A bright trim ring is wanted round the camera window of a toy aircraft. It also keeps the window in place.

It drops into a round seat 14.8 mm across, on top of a clear disc 14.6 mm across and 0.5 mm thick. From the disc's front face to the rim of the seat is 1.1 mm, and the ring must not stand proud. The ledge behind the disc is open to 12.7 mm; the ring must not narrow that view.

There is no room for screws or clips. The load is only the disc's and the ring's own weight at 10 g, well under 0.1 N. It is seen from close up and touched by fingers, at 0–40 °C. We make 200,000 aircraft a year, with one ring each.

Looks and a glue joint are all this ring has to serve. ABS moulds cleanly, takes silver paint and bonds well. The rim is masked when painting, because glue on paint would hold only as well as the paint.

It is 14.6 mm outside, so 0.2 mm on the diameter is left for glue. The bore is 12.7 mm, the same as the ledge behind the window. At 1.05 mm thick it ends 0.05 mm below the seat's rim.

The gate needs care on such a small visible part. It sits in a pocket of the outer rim, 1.8 mm wide and 0.4 mm deep, so its stub neither shows nor keeps the ring from entering the seat. The front edges are broken by 0.1 mm outside and 0.2 mm inside.

The part in CadQuery (millimetres):

```python
"""Lens bezel."""

import cadquery as cq

BEZEL_D = 14.8
BEZEL_BORE = 12.7
BEZEL_T = 1.05
BEZEL_POCKET_W, BEZEL_POCKET_H, BEZEL_POCKET_DEPTH = 1.8, 0.65, 0.4  # the bezel's gate is sunk behind its face
GLUE_PLAY = 0.2  # on the diameter of glued seats

r = (BEZEL_D - GLUE_PLAY) / 2

bezel = (
    cq.Workplane("XZ")
    .polyline([
        (BEZEL_BORE / 2, 0),
        (r - 0.15, 0),
        (r, 0.15),
        (r, BEZEL_T - 0.1),
        (r - 0.1, BEZEL_T),
        (BEZEL_BORE / 2 + 0.2, BEZEL_T),
        (BEZEL_BORE / 2, BEZEL_T - 0.2),
    ])
    .close()
    .revolve(360, (0, 0, 0), (0, 1, 0))
)

pocket = cq.Workplane("XY", origin=(r - BEZEL_POCKET_DEPTH, 0, 0)).box(
    BEZEL_POCKET_DEPTH + 1, BEZEL_POCKET_W, BEZEL_POCKET_H, centered=(False, True, False)
)

result = bezel.cut(pocket)
```
